The black hand of a 100-division hardness gauge shows the reading and pushes a separate peak hand ahead of it. Radii run from the dial's centre, heights from the hand's underside.

- Its hub has a 3.0 mm spigot and a 3.6 mm flange, and is made to grip sheet 0.3 mm thick.
- Scale marks run from radius 22.4 to 26.2 mm, every fifth from 21.4 mm. They are 0.3 mm wide and 3.6° apart.
- The dial lies 0.8 mm below the datum.
- The peak hand's tip hangs in this hand's path between radius 22.0 and 23.3 mm, and resists with 0.017 N mm.
- The window's skirt begins at radius 26.8 mm.
- The hand turns once for 2.5 mm of tip travel. Its weight may add no more than 0.01 N at the tip.
- Yearly quantity: 3,000.

Weight and a fine point decide this part. I cut it by laser from 0.3 mm aluminium sheet and paint it black.

The needle reaches radius 25 mm, well into the marks and past the peak hand's tip. It narrows from 1.2 mm to 0.4 mm, close to the marks' own width, so a reader can split a division. A 4.6 mm eye leaves 0.8 mm of metal round the 3 mm hole.

A short tail with a 1.8 mm disc at radius 7.2 mm offsets about a fifth of the needle's moment. What remains is roughly 0.0013 N mm. One turn in 2.5 mm is 2.5 rad/mm, so that is 0.003 N at the tip, and a longer tail would only add inertia.

The model, in CadQuery:

```python
"""Pointer."""

import cadquery as cq

STRIP_T = 0.3
POINTER_L = 25
POINTER_W = 1.2
POINT_W = 0.4
EYE_D = 4.6
TAIL_L = 7.2
TAIL_D = 1.8
HUB_D = 3.6
HUB_STUB = 3


def needle(length, width, point, eye, hole):
    """The outline of a pointer along +x, with its eye."""
    return (
        cq.Sketch()
        .circle(eye / 2)
        .polygon([
            (0, -width / 2),
            (length, -point / 2),
            (length, point / 2),
            (0, width / 2),
            (0, -width / 2),
        ])
        .circle(hole / 2, mode="s")
    )


outline = (
    needle(POINTER_L, POINTER_W, POINT_W, EYE_D, HUB_STUB)
    .polygon([
        (-HUB_D / 2, TAIL_D / 2),
        (-TAIL_L, POINT_W),
        (-TAIL_L, -POINT_W),
        (-HUB_D / 2, -TAIL_D / 2),
        (-HUB_D / 2, TAIL_D / 2),
    ])
    .push([(-TAIL_L, 0)])
    .circle(TAIL_D / 2)
    .reset()
    .clean()
)

pointer = cq.Workplane("XY").placeSketch(outline).extrude(STRIP_T)

result = pointer
```
